- Where a drag chain for a lifting mast begins, its fixed end needs a support beside the mast. That is this part.
- Datum: mast axis; x to the left, y rearward, z = 0 at the middle of the chain's end.
- Support: an aluminium column profile, side face at x = 52, y = 30 to 68.5, with M4 threads at y = 38 and 60, z = 0.
- Chain end: 30 mm high, 20 mm wide and 18 mm deep, centred on y = -52.5, with its back between x = 54 and 57. It takes two M3 screws, 18 mm apart in height.
- The column's outer wall is at x = 80.
- The mast, 75 mm square, slides up and down past the support, its side face at x = 37.5.
- The chain pulls with up to 10 N in any direction while the mast moves.
- 100 robots a year, one in each.

The chain's end lies nearly in the plane of the profile's side face, so a straight flat arm reaches it without a bend: 3 mm 5052, laser cut and anodised, 130.5 x 32 mm.

The chain then sits with its back at x = 55 and its front at 73, 7 mm inside the column's wall. The arm is 1 mm wider than the chain's end above and below, and ends just short of the profile's rear edge.

Upward and downward pulls meet the 32 mm width and hardly matter. A sideways pull bends the 3 mm: 10 N over 90.5 mm from the nearer screw gives 0.9 Nm, or 22 MPa beside its hole, and a deflection of about 0.6 mm. The chain does not mind that.

The M4 holes have clearance. The M3 holes are tapped in the plate, so no nuts are needed in the narrow space behind.

The model, in build123d:

```python
"""Chain anchor, drawn lying flat: x runs rearward from the mast axis, y up from the middle of the chain's end,
and z to the left from the profile's side face (the brief's y, z and x - 52)."""

from functools import cache
from build123d import *

MAST = 75
SPINE_SCREW_Y = (38, 60)
CHAIN_END = (30, 20, 18)
CHAIN_SCREWS = 18
ANCHOR_T = 3
BRACKET_T = 2.5
CLEAR = {3: 3.4, 4: 4.5, 5: 5.5, 6: 6.6, 8: 9}
Y = Vector(0, 1, 0)
Z = Vector(0, 0, 1)
SIDES = (1, -1)


def at(point, way=Z, across=None):
    """A place whose z points that way, and whose x points across."""
    return Plane(point, x_dir=across, z_dir=way).location


def pair(dx, z=0):
    return [Pos(s * dx / 2, 0, z) for s in SIDES]


def on(frames, spots, then=Location()):
    """Every spot in every frame."""
    return [frame * spot * then for frame in (frames if isinstance(frames, list) else [frames]) for spot in spots]


CHAIN_Y = -(MAST + CHAIN_END[1]) / 2 - 2 * BRACKET_T
ANCHOR_SCREWS = [Pos(y, 0) for y in SPINE_SCREW_Y]


def turned(*profile):
    """A body of revolution about z, from its (radius, z) outline."""
    with BuildPart(mode=Mode.PRIVATE) as body:
        with BuildSketch(Plane.XZ):
            Polygon(*profile, align=None)
        revolve(axis=Axis.Z)
    return body.part


def sink(tool, places):
    with Locations(*places):
        add(tool, mode=Mode.SUBTRACT)


def drill(places, d, depth):
    """Plain holes, from each place down its z."""
    sink(turned((0, 0), (d / 2, 0), (d / 2, -depth), (0, -depth)), places)


def plate(length, width, thickness, radius=2):
    with BuildPart(mode=Mode.PRIVATE) as blank:
        with BuildSketch():
            RectangleRounded(length, width, radius)
        extrude(amount=thickness)
    return blank.part


ANCHOR_END = at((CHAIN_Y, 0, ANCHOR_T), Z, Y)


@cache
def make_chain_anchor():
    fore, aft = CHAIN_Y - CHAIN_END[1] / 2, SPINE_SCREW_Y[1] + 8
    with BuildPart() as anchor:
        with Locations(((fore + aft) / 2, 0)):
            add(plate(aft - fore, CHAIN_END[0] + 2, ANCHOR_T, 3))
        drill(on(Pos(0, 0, ANCHOR_T), ANCHOR_SCREWS), CLEAR[4], ANCHOR_T)
        drill(on(ANCHOR_END, pair(CHAIN_SCREWS)), 3, ANCHOR_T)
    return anchor.part


result = make_chain_anchor()
```
